The pan of a letter scale hangs on an upturned knife edge by two bearings, and this is one of them. Measure from the edge line.

The edge is 90° and tilts 3° each way. Above it, an iron lug has its underside at 3.5 mm and a 3.0 mm vertical bore up to 12 mm; an M3 set screw enters that bore from the side at 7.5 mm. A 0.5 mm hard strip lies under the lug with a 3.4 mm hole on the same axis. On the outboard side it bends down, inside radius 2 mm, to a face 4.5 mm from the axis. The bearing must clamp this strip and leave its face free to meet the knife's end.

If the scale is mishandled, the pan can lift off and stray 2.5 mm across the edge; it must reseat by itself. One bearing may take the full 6.5 N. It has to be replaceable and runs dry. Yearly need: 4,000.

I turn this from O1 bar as a head with a shank, mill a V across the head, harden it to 60 HRC and grind the flanks. The V opens downwards at 120°, which leaves 15° free on each side of the knife. It is open at both ends for the wheel.

The head is 8.8 mm across, so it stays 0.1 mm inside the strip's face. The V is 2.4 mm deep and its lips lie 4.2 mm out, so an edge that has strayed 2.5 mm still slides home. Above the V's bottom there are 3 mm of steel, and the flat top presses the strip against the lug. A 2 mm chamfer round that top clears the strip's bend.

The shank is 2.85 mm. It slips into the bore, so both Vs can be lined up on a gauge bar before the set screw locks them, and a worn bearing comes out without force.

The model, in FreeCAD:

```python
"""Load bearing."""

from math import radians, tan
import FreeCAD as App
import Part
from FreeCAD import Vector

LEAD_IN = 0.3
V_ANGLE = 120
BEARING_D = 3
BEARING_PLAY = 0.15
BEARING_TOP = 11
HEAD_D, HEAD_Z, HEAD_CHAMFER, V_DEPTH = 8.8, 3, 2, 2.4  # the chamfer clears the thrust plate's bend
V_SLOPE = 1 / tan(radians(V_ANGLE / 2))

# An open V across the head; the head bears under the yoke's lug, and a set screw locks the shank
head_r = HEAD_D / 2
shank_r = (BEARING_D - BEARING_PLAY) / 2
head = Part.makeCylinder(head_r, HEAD_Z + V_DEPTH - HEAD_CHAMFER, Vector(0, 0, -V_DEPTH))
head_chamfer = Part.makeCone(
    head_r, head_r - HEAD_CHAMFER, HEAD_CHAMFER, Vector(0, 0, HEAD_Z - HEAD_CHAMFER)
)
shank = Part.makeCylinder(shank_r, BEARING_TOP - HEAD_Z - LEAD_IN, Vector(0, 0, HEAD_Z))
lead_in = Part.makeCone(shank_r, shank_r - LEAD_IN, LEAD_IN, Vector(0, 0, BEARING_TOP - LEAD_IN))
bearing = head.multiFuse([head_chamfer, shank, lead_in])

v_profile = Part.makePolygon([
    Vector(0, -HEAD_D, 0),
    Vector(-HEAD_D, -HEAD_D, -HEAD_D * V_SLOPE),
    Vector(HEAD_D, -HEAD_D, -HEAD_D * V_SLOPE),
    Vector(0, -HEAD_D, 0),
])
v_groove = Part.Face(v_profile).extrude(Vector(0, 2 * HEAD_D, 0))

result = bearing.cut(v_groove).removeSplitter()
Part.show(result)
```
